Inside a robot's wrist, a mitre gear drives the input of a strain wave reducer. This hub connects the two on one axis.

Distances from the point where the mitre gears' axes cross:
- Mitre gear: bore Ø30 from 22.6 to 44 mm, back face at 44 mm, with a keyway for a 4 × 4 × 10 key and a set screw.
- Reducer input: end face at 53 mm, centring bore Ø36, six M4 threads on Ø45.
- Other shafts cross below 20 mm; the casting leaves Ø75 free.
- Peak torque 4.3 N m, reversing; up to 2,800 rpm.
- Runs in grease.
- The gear goes on after the hub is screwed to the reducer.
- 200 a year.

Every diameter shares one axis, so the hub is turned from C45 bar, and run-out stays small at 2,800 rpm.

It has three steps. A Ø36 spigot, 4 mm long, centres it in the reducer. A Ø60 disc, 9 mm thick, fills the space between the reducer's face and the gear's back, and so sets the gear's distance from the crossing point. A Ø30 stub, from 44 down to 22 mm, carries the gear over its full bore and stops short of the crossing shafts.

The six M4 heads must lie below the disc's face, since the gear seats there. Counterbores 5 mm deep hide them and leave 4 mm of steel to clamp.

The key sits 2.5 mm deep in the stub. At peak torque it carries 4.3 / 0.015 = 290 N, about 32 MPa on its straight flank, so plain C45 needs no hardening.

The model, in CadQuery:

```python
"""Bend hub."""

import cadquery as cq

EDGE = 0.5
SLIP = 0.04
CLEAR = 4.5  # M4
SINK = 8
KEY = (4, 4, 10)
KEY_SUNK = 2.5
UNIT_OUT_Z, UNIT_LENGTH, UNIT_BORE = 25, 65.5, 36
UNIT_IN_PCD = 45
BEND_SEAT = -92.5
HUB_START, HUB_D = 22, 30
FLANGE_Z, FLANGE_D = 44, 60
BEND_INPUT = -BEND_SEAT + UNIT_OUT_Z + 1 - UNIT_LENGTH
BEND_HUB_KEY = 34

# flange, pilot for the unit's bore, and journal
hub = (
    cq.Workplane("XY", origin=(0, 0, FLANGE_Z))
    .circle(FLANGE_D / 2)
    .extrude(BEND_INPUT - FLANGE_Z)
    .edges("%CIRCLE")
    .chamfer(EDGE)
    .faces(">Z")
    .workplane()
    .circle((UNIT_BORE - SLIP) / 2)
    .extrude(4)
    .faces(">Z")
    .edges()
    .chamfer(EDGE)
    .faces("<Z")
    .workplane()
    .circle((HUB_D - SLIP) / 2)
    .extrude(FLANGE_Z - HUB_START)
    .faces("<Z")
    .edges()
    .chamfer(EDGE)
)

# counterbored screw holes, from under the flange
under = cq.Workplane(cq.Plane((0, 0, FLANGE_Z), (1, 0, 0), (0, 0, -1)))
hub = (
    hub.copyWorkplane(under)
    .polarArray(UNIT_IN_PCD / 2, 30, 360, 6)
    .cboreHole(CLEAR, SINK, 5)
)

# a keyway along the journal
keyway = (
    cq.Workplane("YZ", origin=(HUB_D / 2 - KEY_SUNK, 0, BEND_HUB_KEY))
    .slot2D(KEY[2], KEY[0], 90)
    .extrude(KEY_SUNK + 1)
)

result = hub.cut(keyway)
```
